The operator guides a hanging tool by a tall handle. This arm reaches from the tool's mast to that handle.

- Mast: steel box section, 60 mm wide with outer corners of 8 mm radius.
- Handle's mounting plate: steel, 100 wide × 50 high, its back 482 mm from the mast's face, on the same centre line.
- A 25 mm square post for a valve box stands on top, 293 mm from the mast. A second post, up to 40 mm square, hangs from the underside at the outer end.
- Weight carried: about 20 kg, centred 0.45 m out.
- Operator's push or pull: 250 N toward or away from the mast, 480 mm below the arm and 253 mm to one side.
- No sharp edges at hand height, no wet interior. Indoors, painted. 40 a year.

The push bends the arm in two directions and the weight adds to one of them. At the mast that makes 250 × 0.48 + 196 × 0.45 = 208 N m up and down, and 250 × 0.253 = 63 N m sideways. A square tube suits such mixed bending, and both posts can be sawn square to meet it.

I choose 40 × 40 × 3 mm in S235. Its modulus is about 4.7 cm³, so the two stresses add to 44 + 13 = 57 MPa. It also fits within the 44 mm flat between the mast's rounded corners, so its whole end seats for the weld. Its own flats are 28 mm wide. The 25 mm post seats fully on one; a 40 mm post overhangs the rounded corners by 6 mm on each side, and its weld must fill the gaps there.

The arm is sawn square to 482 mm. It has no holes: mast, plate and posts are all welded on. The mast and the plate close its two ends, so no damp gets in. The section's rounded corners are kind to hands.

The part in FreeCAD (millimetres):

```python
"""Handle arm, drawn upright: the mast's face is at z = 0 and the arm runs out along +z."""

import FreeCAD as App
import Part
from FreeCAD import Vector

MAST = (60, 60, 4)
HANDLE_Y = -540
HANDLE_D = 32
HANDLE_ARM = (40, 40, 3)
HANDLE_PLATE = (100, 50, 12)
STRUT_Y = HANDLE_Y + HANDLE_D / 2


def rounded_bar(wide, high, radius, length):
    bar = Part.makeBox(wide, high, length, Vector(-wide / 2, -high / 2, 0))
    corners = [e for e in bar.Edges if e.BoundBox.ZLength > length / 2]
    return bar.makeFillet(radius, corners)


def box_tube(section, length):
    wide, high, wall = section
    outer = rounded_bar(wide, high, 2 * wall, length)
    inner = rounded_bar(wide - 2 * wall, high - 2 * wall, wall, length)
    return outer.cut(inner)


HANDLE_ARM_L = -STRUT_Y - HANDLE_PLATE[2] - MAST[1] / 2

result = box_tube(HANDLE_ARM, HANDLE_ARM_L)
Part.show(result)
```
